The gear of a robot joint pushes and pulls on its motor shaft. The shaft's front bearing must therefore be held in its seat from the motor's side. Distances are from that side of the bearing.

- Bearing: outer ring 47 mm across, standing 0.04 mm proud of the housing's floor. Its inner ring, up to 38.8 mm across, turns.
- Housing floor: three M2.5 threads on a 54 mm circle, 120° apart, inside an 83 mm bore.
- A shaft collar of 38.6 mm turns in the middle.
- The motor's windings begin 3.5 mm from the bearing.
- Thrust: taken as 400 N.
- 600 a year, never opened in normal service.

A flat ring does this, so it is cut by laser from 2.5 mm sheet of 6061-T6, and only the screw holes are worked afterwards.

The opening is 43.5 mm. It covers 1.75 mm of the bearing's outer ring and stays more than 2 mm clear of the turning inner ring and the collar. The outside is 62 mm, which puts 4 mm of metal outside the screw circle.

The bearing stands slightly proud, so the plate bears on the ring first and its three screws clamp it. But its width may be up to 0.12 mm under the nominal 7 mm. In a seat 6.96 mm deep only a bearing of full width stands 0.04 mm proud; the narrowest lies 0.08 mm below the floor and loose under the plate. The motor housing's designer is therefore asked, before any parts are made, to cut the floor 0.12 mm lower, which makes the seat 6.84 mm deep: the narrowest bearing then stands 0.04 mm proud and the widest 0.16 mm. The plate needs no step, as it meets the ring first with either. At 400 N each screw's share of the thrust is about 133 N. But the ring pushes about 4 mm inside the screws, and the tightened plate rests on its rim 4 mm outside them, so by this lever each screw carries up to twice that, about 267 N. On the 3.39 mm² of an M2.5 thread that is 79 MPa, which a steel screw bears easily.

The thickness leaves 1 mm to the windings. A screw head on top would use that up, so the holes are countersunk to 5.6 mm and the heads lie flush.

CAD program (FreeCAD, mm):

```python
"""Bearing keeper 32. Holds the motor's front bearing against the wave generator's thrust."""

from math import cos, radians, sin

import FreeCAD as App
import Part
from FreeCAD import Vector

KEEPER_T = 2.5
BRAKE_ANGLES = [120 * k for k in range(3)]
journal = 35
ball_d = journal + 12
Z = Vector(0, 0, 1)


def polar(r, angle, z=0):
    return Vector(r * cos(radians(angle)), r * sin(radians(angle)), z)


def circle_of(pcd, angles, z=0):
    return [polar(pcd / 2, a, z) for a in angles]


def cutter(at, d, depth, sink):
    """Countersunk hole, going down from at."""
    r = d / 2
    sink_depth = sink / 2 - r
    hole = Part.makeCylinder(r, depth - sink_depth, at - Z * depth)
    head = Part.makeCone(r, sink / 2 + 0.6, sink_depth + 0.6, at - Z * sink_depth)
    return hole.fuse(head)


keeper = Part.makeCylinder((ball_d + 15) / 2, KEEPER_T)
keeper = keeper.cut(Part.makeCylinder((ball_d - 3.5) / 2, KEEPER_T + 2, Vector(0, 0, -1)))
for spot in circle_of(ball_d + 7, BRAKE_ANGLES, KEEPER_T):
    keeper = keeper.cut(cutter(spot, 2.9, KEEPER_T + 1, sink=5.6))

result = keeper
Part.show(result)
```
